A survey submarine that surfaces at night is searched for with a hand lamp. On each flank of its hull a round amber reflector is to sit in a holder that protects the edge.

- The reflector is a disc 30 mm in diameter and 2 mm thick, flat on the back.
- The hull under it is a painted aluminium cylinder of 140 mm radius, which may not be drilled: it keeps out 10 bar.
- The reflector faces straight out along the hull's radius.
- Gunwales and ropes scrape along the flank; nothing may catch.
- Sea water to 100 m, sun on deck.
- Two on each vehicle, 24 a year.

Since the hull may not be drilled, the holder is bonded, and its back must match the cylinder. The back is hollowed to a radius of 140.1 mm, which leaves 0.1 mm for the adhesive. PA12 sintered in powder gives this curve without a tool.

The pocket is 30.3 mm wide and 2.5 mm deep. The 2 mm reflector therefore lies 0.5 mm below the rim, and a gunwale meets the rim first. Under the pocket a closed floor, 1.9 mm at its thinnest, gives the flat disc a flat seat on a round hull.

The rim's flat top is 38 mm across. From its outer edge, which is rounded to 2 mm, the side slopes at 45° to a foot about 49 mm along the hull and 54 mm across it. The whole holder stands at most 6 mm proud. A side only 10° from upright would save some width, but it ends in a sharp edge at least 4.5 mm above the hull, and a 6 mm rope lodges under that edge. On the slope the rope rides up and over the rim.

The part in CadQuery (millimetres):

```python
"""Porthole bezel."""

import cadquery as cq

GAP, BOND = 0.3, 0.1  # beside printed and laser-cut pieces; under bonded ones
HULL_R = 140
SOLE = HULL_R + BOND
PORTHOLE_D = 30
BEZEL_SEAT = 142

d = PORTHOLE_D
rim = 5

# The side slopes at 45 degrees to a rounded edge, so that a rope rides over it
ring = (
    cq.Workplane("XZ")
    .polyline([
        (0, 136),
        (d / 2 + rim + BEZEL_SEAT + 2.5 - 136, 136),
        (d / 2 + rim, BEZEL_SEAT + 2.5),
        ((d + GAP) / 2, BEZEL_SEAT + 2.5),
        ((d + GAP) / 2, BEZEL_SEAT),
        (0, BEZEL_SEAT),
    ])
    .close()
    .revolve(360, (0, 0), (0, 1))
    .faces(">Z")
    .edges(cq.selectors.RadiusNthSelector(-1))
    .fillet(2)
)

hull = cq.Workplane("YZ").circle(SOLE).extrude(300, both=True)

result = ring.cut(hull)
```
